A robot's drive wheel needs a shaft that carries it and joins it to a gearbox which may take torque only. Positions run outward from the inner bearing's inner face.

- Two 6204 bearings (20 × 47 × 14) at 0 to 14 and 22 to 36, their inner rings turning with the shaft. Loose spacers, 26 outside, fill 14 to 22 and 36 to 44.
- Wheel hub: bore 20 with a 6 mm keyway, 44 to 72. Hub, spacers and rings are clamped together by an M8 screw and washer at the outer end.
- Gearbox: a hollow output, bore 14 with a 5 mm keyway, its mouth at −7, 30 deep.
- Tyre: radius 100, its middle at 35. 1,000 N upward for a moment, 230 N sideways at the ground, 36 N m peak torque.
- The wheel comes off by hand tools.
- 100 a year.

The shaft steps down both ways from a 26 mm collar, so it is turned from C45 bar, keyseated, and ground on its three seats.

The collar is 6 mm wide and stops the inner ring. Everything outside it is clamped by the end screw. The stack is 72 mm long and the shaft ends at 71 mm, so the washer presses on the hub and not on the shaft.

The bearing seat is 20.01 mm, a light press. The hub seat is 19.98 mm and the gearbox stub 13.98 mm, so both slide. The stub is 28 mm long and ends 3 mm short of the bore's floor, which keeps end load off the gearbox.

The weakest section in bending is the start of the wheel's keyseat: (1,000 × 11 + 230 × 100)/620 = 55 MPa. In the keyed stub, 36 N m gives 36,000/474 = 76 MPa of shear. C45 bears both with ease.

CAD program (CadQuery, mm):

```python
"""Wheel shaft. z runs outward along the axle; the inner bearing's inner face lies at z = 10, so each z is the brief's position plus 10."""

from math import radians, tan
import cadquery as cq

PITCH = {3: 0.5, 4: 0.7, 5: 0.8, 6: 1, 8: 1.25}
LEAD_IN = 0.5
BEARING = (20, 47, 14)  # 6204
SPACER_D = 26
SPACER_L = 8
STUB_D = 14
STUB_L = 28
COLLAR_L = 6
HUB_L = 28
SHAFT_THREAD = 20
SEAT_TIGHT, SLIP = 0.01, 0.02  # k5 under the bearings, g6 under the hubs
WHEEL_KEY, MOTOR_KEY = (6, 22, 3.5), (5, 18, 3)  # DIN 6885 A: width, length, depth in the shaft
BEARING_AT = (10, 10 + BEARING[2] + SPACER_L)
SEAT_END = BEARING_AT[1] + BEARING[2]
HUB_AT = SEAT_END + SPACER_L
COLLAR_AT = BEARING_AT[0] - COLLAR_L
SHAFT_ENDS = (COLLAR_AT - STUB_L, HUB_AT + HUB_L - 1)
KEYS = ((WHEEL_KEY, BEARING[0], HUB_AT + HUB_L / 2 - 1), (MOTOR_KEY, STUB_D, COLLAR_AT - STUB_L / 2 - 2))


def section(*corners):
    """A round piece about z, from half its section through (radius, z) corners."""
    return cq.Workplane("XZ").polyline(corners).close().revolve(360, (0, 0, 0), (0, 1, 0))


def blind_thread(z, d, depth):
    """Blind tapped hole down from z: the thread, three pitches of core hole and the drill's point."""
    core, deep = (d - PITCH[d]) / 2, depth + 3 * PITCH[d]
    return section((0, z), (d / 2, z), (d / 2, z - depth), (core, z - depth),
                   (core, z - deep), (0, z - deep - core / tan(radians(59))))


def key_seat(key, d, z):
    """The place of a key's underside."""
    return cq.Workplane(cq.Plane(origin=(0, d / 2 - key[2], z), xDir=(0, 0, 1), normal=(0, 1, 0)))


def make_wheel_shaft():
    (start, end), stub, seat, hub = SHAFT_ENDS, (STUB_D - SLIP) / 2, (BEARING[0] + SEAT_TIGHT) / 2, (BEARING[0] - SLIP) / 2
    shaft = section((0, start), (stub - LEAD_IN, start), (stub, start + LEAD_IN), (stub, COLLAR_AT), (SPACER_D / 2, COLLAR_AT), (SPACER_D / 2, BEARING_AT[0]),
                    (seat, BEARING_AT[0]), (seat, SEAT_END), (hub, SEAT_END + 1), (hub, end - 1), (hub - 1, end), (0, end))
    shaft = shaft.cut(blind_thread(end, 8, SHAFT_THREAD))
    for key, d, z in KEYS:
        shaft = shaft.cut(key_seat(key, d, z).slot2D(key[1], key[0]).extrude(key[0]))
    return shaft


result = make_wheel_shaft()
```
